- Travels along a winch drum and lays a 7 mm line into its groove. 20 a year, damp air.
- Datum: lead screw axis, at the middle of the carriage.
- Round nut on the screw: 25 mm outside, 36 mm long. It must not turn or slide in the carriage.
- Guide rod: 12.7 mm, parallel, 32 mm below. Its two bushes are 16 mm outside and 5 mm long, with 2 mm flanges 22 mm across.
- Two line rollers stand forward on shoulder screws, M6 by 11 mm, 20 mm either side of the middle and 27 mm up. They seat 25 mm in front of the axis, and the line runs 17 mm further out.
- A frame side stands 41 mm from the middle at the end of travel.
- Line pull: up to 156 N, sloping 17° sideways.

A snag pushes the rollers along the screw with 156 × sin 17° = 46 N, acting 27 mm above it and 42 mm in front. That twists the carriage with 46 × 0.05 = 2.3 N m, so the rod's bushes should be far apart. In a block 57 mm long their middles are 52 mm apart and carry at most 44 N each. With the bush flanges the block reaches 30.5 mm from its middle, inside the 41 mm allowed.

Load is light, so I saw the block from 6061 flat bar of 44.45 by 82.55 mm and leave its faces as drawn. Only holes remain. The seats for nut and bushes are reamed in one jig, because screw and rod must run parallel.

There is 5 mm of metal under the bush seat and 7 mm behind the nut, enough for an M6 set screw that holds it. The roller threads are 13 mm deep, 2 mm more than their screws.

The part in build123d (millimetres):

```python
"""Carriage. The lead screw runs along Z through the origin; the rollers stand on the face toward -X."""

from build123d import *

PITCH = {3: 0.5, 4: 0.7, 5: 0.8, 6: 1, 8: 1.25, 10: 1.5}  # metric coarse threads
LINE_D = 7
LINE_PLAY = 1  # of the line between the two rollers
BUSH = (16, 5, 22, 2)  # sleeve and its length, flange and its thickness
SCREW_AT = (33, 503.8)  # the lead screw in the winch frame: back from the frame's middle, and up from its feet
NUT_D = 25
CARRIAGE = (44.45, 82.55, 57)  # deep, high, long
CARRIAGE_BOTTOM, CARRIAGE_ROD, CARRIAGE_ROLLERS = -45, -32, 27  # heights over the lead screw
FAIRLEAD_Y = 8  # the face that the rollers stand on, back from the frame's middle
FAIRLEAD_D = 32
FAIRLEAD_XS = [side * (FAIRLEAD_D + LINE_D + LINE_PLAY) / 2 for side in (-1, 1)]
SHOULDER = (8, 40, 11)  # ISO 7379: diameter, length, and length of the M6 thread
UP = (Align.CENTER, Align.CENTER, Align.MIN)
DOWN = (Align.CENTER, Align.CENTER, Align.MAX)


def radial(angle, z, radius=0):
    """A place on an upright cylinder, its Z pointing outward."""
    return Rot(0, 0, angle) * Pos(radius, 0, z) * Rot(0, 90, 0)


def blind_thread(d, depth):
    """A tapped hole that enters at z = 0, downward."""
    with BuildPart() as hole:
        Cylinder(d / 2, depth, align=DOWN)
        Cylinder((d - PITCH[d]) / 2, depth + 3 * PITCH[d], align=DOWN)
    return hole.part


front = FAIRLEAD_Y - SCREW_AT[0]
with BuildPart() as block:
    with Locations((front, CARRIAGE_BOTTOM)):
        Box(*CARRIAGE, align=(Align.MIN, Align.MIN, Align.CENTER))
    Hole(NUT_D / 2)
    with Locations((0, CARRIAGE_ROD)):
        Hole(BUSH[0] / 2)
    with Locations(*[Pos(0, CARRIAGE_ROLLERS) * radial(180, x, -front) for x in FAIRLEAD_XS]):
        add(blind_thread(6, SHOULDER[2] + 2), mode=Mode.SUBTRACT)
    with Locations(radial(0, 0)):  # tapped M6 for the nut's set screw
        Cylinder(3, CARRIAGE[0], align=UP, mode=Mode.SUBTRACT)

result = block.part
```
